Two 0.5 mm plastic skins meet edge to edge at the leading edge of a model-sized wing panel, and that seam needs a backing that both can be glued to. The leading edge is straight. The section is a Clark Y thinned to 10.5%, with a chord of 219 mm at the inner end and 174 mm at the outer. Along the leading edge the root rib and the tip's plug leave about 510 mm free, with no rib in between. The edge meets twigs, stubble and hands, and helps to keep the panel from twisting. We need 300 a year, as light as possible.

With no rib in the nose, one unbroken rod can back the whole seam. It is 506 mm long, which leaves a little room at both ends for the root rib and the tip.

A round rod suits a nose whose curve changes along the span. At 5 mm across it fits the inside of both ends: its axis lies 3.35 mm behind the leading edge at the root and 3.65 mm at the tip, where the nose is finer. A tapered rod would follow the skins more closely, but it could not be cut from stock, and glue fills the difference.

Spruce is light, straight in the grain and takes glue; a rod weighs about 4 g. Sawing to length is the only work.

The model, in build123d:

```python
"""Outer nose dowel."""

from build123d import *

ADD = Mode.ADD
CUT = Mode.SUBTRACT
HERE = Location()
CHORD, TIP_CHORD, SWEEP = 220, 172, 82
PANEL_SPAN = 534
NOSE_DOWEL, DOWEL_Y, DOWEL_Z = 5, (3.35, 3.65), 0.1  # in the leading edge: diameter, depth of its axis at root and tip, height
WEB = ((10.5, 65), (511.5, 131))


def chord_at(x):
    """Leading edge and chord of an outer panel."""
    return SWEEP * x / PANEL_SPAN, CHORD + (TIP_CHORD - CHORD) * x / PANEL_SPAN


DOWEL_ENDS = [Vector(x, chord_at(x)[0] + y, DOWEL_Z) for x, y in zip((WEB[0][0] + 1, WEB[1][0]), DOWEL_Y)]


def boss(d, z0, z1, *places, mode=ADD):
    with Locations(*(place * Pos(0, 0, (z0 + z1) / 2) for place in places or [HERE])):
        Cylinder(d / 2, abs(z1 - z0), mode=mode)


def bore(d, z0, z1, *places):
    boss(d, z0, z1, *places, mode=CUT)


outside = NOSE_DOWEL
inside = 0
length = round((DOWEL_ENDS[1] - DOWEL_ENDS[0]).length)

with BuildPart() as ring:
    boss(outside, 0, length)
    if inside:
        bore(inside, 0, length)

result = ring.part
```
